- Ends the swing of a robot's arm and keeps a bearing in its housing.
- Seat: the end of a 68 mm round housing, with four M4 threads on a 56 mm circle at 45 degrees. The bearing, 32 mm outside, lies 0.2 mm below that face.
- A 6 mm steel pin turns with the arm, 18 mm from the axis, and hangs straight below it when the arm does. It reaches to 0.5 mm above the seat, and its last 0.6 mm is chamfered.
- The shaft's flange turns 4 mm above the seat; a cover is screwed on top by the same screws.
- The drive works from 30 degrees forward to 45 back. The stop comes 5 degrees later each way.
- Someone may force the hand with 100 N, 490 mm below the axis.
- Left and right shoulders mirror each other. 800 a year.

The pull makes 49 N·m, and the pin presses with 49 / 0.018 = 2.7 kN. A 3 mm plate fits under the flange with 1 mm to spare, and the pin overlaps 2.5 mm of it, 1.9 mm of that at its full width. The pressure is 2,720 / (6 × 1.9) = 239 MPa, which S355 takes. I laser-cut it flat and zinc plate it.

The pin runs in an arc notch 6.6 mm wide on the 18 mm radius, from 35 degrees forward to 50 back. The notch's ends are round, to bed the pin instead of meeting it on an edge. It is open to the middle, and 4.4 mm of metal is left between it and the screw circle's holes.

The 28.5 mm bore laps the bearing's outer ring by 1.75 mm over the rest of the circle, which keeps it in.

Being flat, with screw holes that match either way up, the same plate serves the other shoulder turned over.

CAD program (build123d, mm):

```python
"""Shoulder stop, as it lies on the left shoulder: z = 0 is the seat, x points down and y to the back."""

import math
from build123d import *

SWING_BACK, SWING_FORWARD = 45, 30  # degrees from hanging that the drive works to
SHOULDER_BEARING = (20, 32, 7, 23.8)
STOP_T = 3
HOUSING_D = 68
HOUSING_PCD = 56
FLANGE_PCD = 36
OVERRUN = 5
PIN_D = 6


def circle_of(pcd, count=4):
    return [(pcd / 2 * math.cos(a), pcd / 2 * math.sin(a)) for a in (math.radians(360 * (k + 0.5) / count) for k in range(count))]


HOUSING_SCREWS = circle_of(HOUSING_PCD)
bearing = SHOULDER_BEARING
pin_circle = FLANGE_PCD
low = -SWING_FORWARD - OVERRUN
high = SWING_BACK + OVERRUN

radius, play = pin_circle / 2, 0.3
slack, width = (math.degrees(math.asin(v / radius)) for v in (play, PIN_D / 2 - 1))
with BuildPart() as part:
    with BuildSketch():
        Circle(HOUSING_D / 2)
        with BuildLine(mode=Mode.PRIVATE):
            track = CenterArc((0, 0), radius, low + slack, high - low - 2 * slack)
        SlotArc(track, PIN_D + 2 * play, mode=Mode.SUBTRACT)
        with BuildLine():
            arc = CenterArc((0, 0), radius, low - width, high - low + 2 * width)
            Polyline(arc @ 1, (0, 0), arc @ 0)
        make_face(mode=Mode.SUBTRACT)
        Circle(bearing[1] / 2 - 1.75, mode=Mode.SUBTRACT)
        with Locations(*HOUSING_SCREWS):
            Circle(4.5 / 2, mode=Mode.SUBTRACT)
    extrude(amount=STOP_T)

result = part.part
```
